- Carries a toy's drive out of its closed case to a gear on the rear axle. It need not change the overall ratio.
- Shaft: a fixed steel pin, 1.5 mm in diameter, with 5.4 mm between the thrust faces. Distances are from the outer face.
- Inside mate: acetal idler, 40 teeth, axis 14.5 mm away, face from 2.8 to 4.8 mm.
- Outside mate: acetal axle gear, 26 teeth, axis 11 mm to the rear, face from 1.9 to 4.9 mm. It is slid into mesh by a child.
- Both mates: module 0.5, 20 degrees, shifted in by 0.3 module.
- The case's rear wall is 2.15 to 3.4 mm behind the pin's centre, with an opening 10 mm high.
- Speed 270 rpm; tooth load up to 4.6 N, on both sides at once.
- Greased, with dust at the opening; 50,000 a year.

Both centre distances give the same answer: 18 teeth, 10.2 mm across the tips. That reaches 1.7 mm beyond the case wall, and where the gear passes the wall it is about 9.3 mm high, so it clears the 10 mm opening.

The gear is moulded in nylon (PA6), because both mates are acetal and unlike plastics wear less on each other. Nylon also bears the knocks when a child slides the axle gear in. The teeth are shifted out by 0.3 module, which thickens their roots and suits the mates.

The face is 2.6 mm wide. It lies wholly within the axle gear's and shares 1.9 mm with the idler's. There, with a form factor of 0.3, the stress is about 4.6 / (1.9 x 0.5 x 0.3) = 16 MPa.

A slim hub of 3.6 mm extends to 5 mm in length, to keep the gear square on its pin with 0.2 mm of float at each end. The bore is 1.6 mm, and gating all round it keeps the teeth true.

CAD program (CadQuery, mm):

```python
"""Transfer gear. z = 0 is the hub's outer end, 0.2 mm in from the outer thrust face; z points to the inner one."""

from math import acos, cos, pi, radians, sin, tan
import cadquery as cq

LEAD = 0.3  # lead-in chamfer
MODULE, PRESSURE_ANGLE, SHIFT, DEDENDUM, BACKLASH = 0.5, 20, 0.3, 1.4, 0.15
TRANSFER_TEETH = 18
PIN_D = 1.5
GEAR_BORE = PIN_D + 0.1
GEAR_X = -5.5  # plane of the last meshes
GEAR_HUB_D = 3.6
GEAR_HUB_L = 5
GEAR_FLOAT = 0.2
TRANSFER_W = 2.6
DIVIDER_X = -3.2
BOSS_H = 0.3  # thrust bosses on the divider
HUB_X = DIVIDER_X - BOSS_H - GEAR_FLOAT - GEAR_HUB_L


def turned(*points):
    """A round solid about z from its half section (r, z)."""
    return cq.Workplane("XZ").polyline(points).close().revolve(360, (0, 0, 0), (0, 1, 0))


def flared_hole(d, depth):
    """A hole with a lead-in at its mouth only, from z = 0 upward."""
    r = d / 2
    return turned((0, 0), (r + LEAD, 0), (r, LEAD), (r, depth), (0, depth))


def involute(angle):
    return tan(angle) - angle


def spur(teeth, z):
    """The outline of an involute gear at height z, with a tooth on +x. Small gears are shifted out, their mates in."""
    shift = SHIFT if teeth < 20 else -SHIFT
    pitch, pressure = MODULE * teeth / 2, radians(PRESSURE_ANGLE)
    base, root = pitch * cos(pressure), pitch - MODULE * (DEDENDUM - shift)
    tip = pitch + MODULE * (1 + shift - 0.1 * (shift > 0))
    half = (pi / 2 + 2 * shift * tan(pressure)) / teeth - BACKLASH / (4 * pitch) + involute(pressure)
    start = max(base, root)
    mid = (start + tip) / 2

    def flank(r, way, k):
        turn = 2 * pi * k / teeth + way * (half - involute(acos(base / max(r, base))))
        return r * cos(turn), r * sin(turn)

    outline = cq.Workplane("XY", origin=(0, 0, z)).moveTo(*flank(root, -1, 0))
    for k in range(teeth):
        if k > 0:
            outline = outline.lineTo(*flank(root, -1, k))
        if root < base:
            outline = outline.lineTo(*flank(start, -1, k))
        outline = (
            outline.threePointArc(flank(mid, -1, k), flank(tip, -1, k))
            .lineTo(*flank(tip, 1, k))
            .threePointArc(flank(mid, 1, k), flank(start, 1, k))
        )
        if root < base:
            outline = outline.lineTo(*flank(root, 1, k))
    return outline.close()


def gear_hub(d):
    return cq.Workplane("XY").circle(d / 2).extrude(GEAR_HUB_L)


MESH_Z = GEAR_X - HUB_X  # the plane of the last meshes, from the outer end of a hub
teeth = TRANSFER_TEETH
width = TRANSFER_W
middle = MESH_Z
hub_d = GEAR_HUB_D
bore_d = GEAR_BORE

result = (
    gear_hub(hub_d)
    .union(spur(teeth, middle - width / 2).extrude(width))
    .cut(flared_hole(bore_d, GEAR_HUB_L))
)
```
